- Holds a pair of angular contact bearings, 22 mm outside and 14 mm wide together, up against a shoulder in their housing.
- The lower bearing's face lies 2 mm inside the housing's mouth. The pair may be up to 0.5 mm under width.
- Housing: four M3 threads at x ±13.5, y ±8 from the bearing axis.
- A 12 mm ball screw turns through the middle. The inner rings, 12.5 mm outside, turn too and must not be touched.
- The screw's pull, 1,080 N at worst, comes down on this part.
- Room: between two posts 41 mm apart; a wall 14.5 mm behind the axis; a slider that comes up to 18 mm below the bearing's face; a table on that slider, which rises higher and whose back runs 13 mm in front of the axis.
- 60 a year, greased, indoors.

The clamping force must reach the outer ring and nothing else. So the part is a small flange with a round nose: 21.9 mm outside to enter the 22 mm seat, and 18.5 mm inside to stay clear of the inner ring and the screw.

The nose is 2.6 mm long and the bearing lies 2 mm deep, so the flange stops 0.6 mm short of the housing. A pair that is 0.5 mm narrow is still clamped before the flange touches.

The flange is 36 x 25 x 5.4 mm and leaves 2.5 mm to each post, 2 mm to the wall and 0.5 mm to the plane in which the table's back runs. Counterbores of 3.2 mm hide the M3 heads, with 2.2 mm of metal below them. Because the flange hangs free at its screws, I choose steel, S235, rather than aluminium. Each screw carries 1,080 / 4 = 270 N from the load, about 54 MPa in an M3.

The flange, not the screw, limits the tightening. At the usual 1.2 N m an M3 pulls about 2,000 N. The two screws on one side act 7.1 mm outside the nose's reaction and bend the flange across its bore with 4,000 x 7.1 = 28,400 N mm. The section modulus there, nose included, is 45 mm³, so that is about 630 MPa, and S235 yields at 235. So the screws are tightened to 0.3 N m only, with threadlocker. That gives 500 N each, 2,000 N in all against the load's 1,080 N, and about 158 MPa in the flange.

It is milled from flat bar, nose and bore in one clamping.

CAD program (FreeCAD, mm):

```python
"""Bearing retainer, nose up. The origin lies on the bearing axis at the flange's underside, 8 mm below the bearing's face.

THRUST_Z (the bearing's face) and RETAINER_Z (the flange's underside) are heights in the machine.
"""

import FreeCAD as App
import Part
from FreeCAD import Vector

SIDES = (-1, 1)
CLEAR = {2.5: 2.9, 3: 3.4, 4: 4.5, 5: 5.5, 8: 9}  # clearance holes of metric screws
COUNTERBORE = {3: (6, 3.2), 4: (7.5, 4.4), 8: (14, 9)}  # across and deep, for socket heads

THRUST_Z = 527
SHOULDER_D = 18.5
RETAINER_Z, RETAINER_T, NOSE_D = 519, 5.4, 21.9  # its nose bears on the outer ring even if the pair is 0.5 under width
RETAINER_OUTLINE = (-18, 18, -12.5, 12.5, 2)  # x0, x1, y0, y1, corner radius
RETAINER_SCREWS = [(s * 13.5, t * 8) for s in SIDES for t in SIDES]


def plate(outline, thickness):
    x0, x1, y0, y1, radius = outline
    box = Part.makeBox(x1 - x0, y1 - y0, thickness, Vector(x0, y0, 0))
    corners = [e for e in box.Edges if abs(e.CenterOfMass.z - thickness / 2) < 1e-6]
    return box.makeFillet(radius, corners)


def rod(d, z0, z1, x=0, y=0):
    return Part.makeCylinder(d / 2, z1 - z0, Vector(x, y, z0))


retainer = plate(RETAINER_OUTLINE, RETAINER_T)
retainer = retainer.fuse(rod(NOSE_D, RETAINER_T, THRUST_Z - RETAINER_Z))
retainer = retainer.cut(rod(SHOULDER_D, 0, THRUST_Z - RETAINER_Z))

# screws enter from the underside
head_d, head_depth = COUNTERBORE[3]
for x, y in RETAINER_SCREWS:
    retainer = retainer.cut(rod(CLEAR[3], 0, RETAINER_T, x, y))
    retainer = retainer.cut(rod(head_d, 0, head_depth, x, y))

result = retainer.removeSplitter()
Part.show(result)
```
